- Closes the underside of a battery case, for good, and carries the circuit board.
- Datum, mm: x from the case's middle, y from its front, z from the holder's floor, on which this part rests.
- Case above: PC-ABS, rim at z = 1.0, walls 1.2. Outline x ±18.5, y 0–63, but starting at y = 3.5 where x is below 5.3. A window, x −17.1 to −7.7, cuts the wall at y 3.5–4.7.
- In front of the y = 3.5 edge, the case's latch (x ±4.0) and a guide rib (x −6.4 to −5.7) hang below the rim, to z = 0.1 and 0.3. The latch bends back to y = 2.8 and the rib reaches y = 3.3; this part must clear both.
- Board: underside z = 3.3, x ±16.95, y 5.05–61.45, with a tongue through the window, x −16.7 to −8.1.
- Parts hanging from the board cross x = ±10.5 before y = 11, at y 16.5–21.5 and at y 25–28.5.
- The cell presses on the board along x = ±10.5, y 12.3–58.3, with about 100 N a line in a fall.
- V-0; 20,000 yearly.

Since the case is PC-ABS and never opened, I mould the cover in the same V-0 material and weld it ultrasonically. A pointed ridge, 0.5 mm wide and 0.3 mm high, follows the rim except at the window and melts to make the joint.

The plate is 1.0 mm thick. A lip 1.1 mm thick stands 0.2 mm inside the walls, so it locates the cover, and reaches z = 3.3 to carry the board's edges. At the window it steps outward as a ledge 9.0 mm wide, which supports the tongue when a plug is pushed in.

The fall load needs its own path. Two rows of ribs, 1.0 mm thick, stand at x = ±10.5 right under the load and break off where parts hang. About 37 mm of each row is loaded, so 100 N gives under 3 MPa. Lip and ribs have 0.5° of draft and there is no undercut, so a plain two-plate mould makes it.

The part in build123d (millimetres):

```python
"""Cover."""

from build123d import *

WIDTH = 37.0
LENGTH = 63.0
EDGE_R, DRAFT = 1.2, 0.5
WALL, CORNER_R, ROOT_R = 1.2, 0.5, 0.3
SEAM, SEAM_CHAMFER, COVER_R = 1.0, 0.12, 0.3  # the cover's thickness and edges
STEP = 3.5  # the end wall stands back so far at the socket and behind the latch
SIDE = WIDTH / 2
ARM_W = 8.0
SLOT_W = 1.3
POCKET = ARM_W / 2 + SLOT_W
GUIDE_T = 1.1
STEP_X = -POCKET - GUIDE_T
SOCKET_X = -12.4
BOARD_Z = 3.3
WINDOW_W = 9.4
LIP_T, LIP_PLAY, LIP_LEAD = 1.1, 0.2, 0.2
DIRECTOR_W, DIRECTOR_H = 0.5, 0.3  # welding ridge
BEARER_SPANS = [(11.0, 16.5), (21.5, 25.0), (28.5, 58.5)]  # the cover's ribs under the board, from y to y; its parts hang in the gaps
CELL_L = 49.6
CELL_Y = 10.5
CUSHION_PITCH = 21.0
RIB_T = 1.0
CELL_MID = CELL_Y + CELL_L / 2
FROM_FRONT = (Align.CENTER, Align.MIN)


def stepped(side, front, step_front, back, step_x):
    """The corners of a plan whose front edge stands back on the socket's side."""
    return [(-side, step_front), (step_x, step_front), (step_x, front), (side, front), (side, back), (-side, back)]


with BuildPart() as cover:
    with BuildSketch() as plan:
        Polygon(*stepped(SIDE, 0, STEP, LENGTH, POCKET), align=None)
        fillet([v for v in plan.vertices() if abs(v.X) > POCKET + 1], EDGE_R)
    extrude(amount=SEAM)
    fillet(cover.edges().group_by(Axis.Z)[0], COVER_R)
    chamfer(cover.edges().group_by(Axis.Z)[-1], SEAM_CHAMFER)
    # the lip locates the shell and carries the board; it steps out into the window as the ledge under the tongue
    inset, ledge = WALL + LIP_PLAY, WINDOW_W / 2 - LIP_PLAY
    with BuildSketch(Plane.XY.offset(SEAM / 2)) as lip:
        Polygon((inset - SIDE, CELL_Y), (SOCKET_X - ledge, STEP), (SOCKET_X + ledge, STEP), (SOCKET_X + ledge, STEP + inset),
                *stepped(SIDE - inset, inset, STEP + inset, LENGTH - inset, POCKET + inset)[1:], align=None)
        fillet([v for v in lip.vertices() if v.X > 0 or v.Y > CELL_MID], CORNER_R)
        offset(lip.sketch_local, -LIP_T, kind=Kind.INTERSECTION, mode=Mode.SUBTRACT)
    extrude(amount=BOARD_Z - SEAM / 2, taper=DRAFT)
    chamfer(cover.faces().sort_by(Axis.Z)[-1].outer_wire().edges(), LIP_LEAD)
    # bearers under the two lines where the cell presses carry it, so that it does not bend the board
    with BuildSketch(Plane.XY.offset(SEAM)):
        for start, end in BEARER_SPANS:
            with Locations((0, start)), GridLocations(CUSHION_PITCH, 0, 2, 1):
                Rectangle(RIB_T, end - start, align=FROM_FRONT)
    extrude(amount=BOARD_Z - SEAM, taper=DRAFT)
    fillet(cover.faces().filter_by(Plane.XY).group_by(Axis.Z)[1].sort_by(SortBy.AREA)[-1].edges(), ROOT_R)
    # one welding ridge all round the rim, but for the window: it melts into the shell's rim, but is drawn as moulded
    rim = stepped(SIDE - WALL / 2, WALL / 2, STEP + WALL / 2, LENGTH - WALL / 2, POCKET + WALL / 2)
    with BuildLine(Plane.XY.offset(SEAM)) as path:
        FilletPolyline((STEP_X - GUIDE_T, rim[0][1]), *rim[1:], (rim[0][0], STEP + WALL), radius=WALL / 2)
    with BuildSketch(Plane(path.line @ 0, x_dir=(0, 1, 0), z_dir=(1, 0, 0))):
        Polygon((-DIRECTOR_W / 2, 0), (DIRECTOR_W / 2, 0), (0, DIRECTOR_H), align=None)
    sweep(path=path.line)

result = cover.part
```
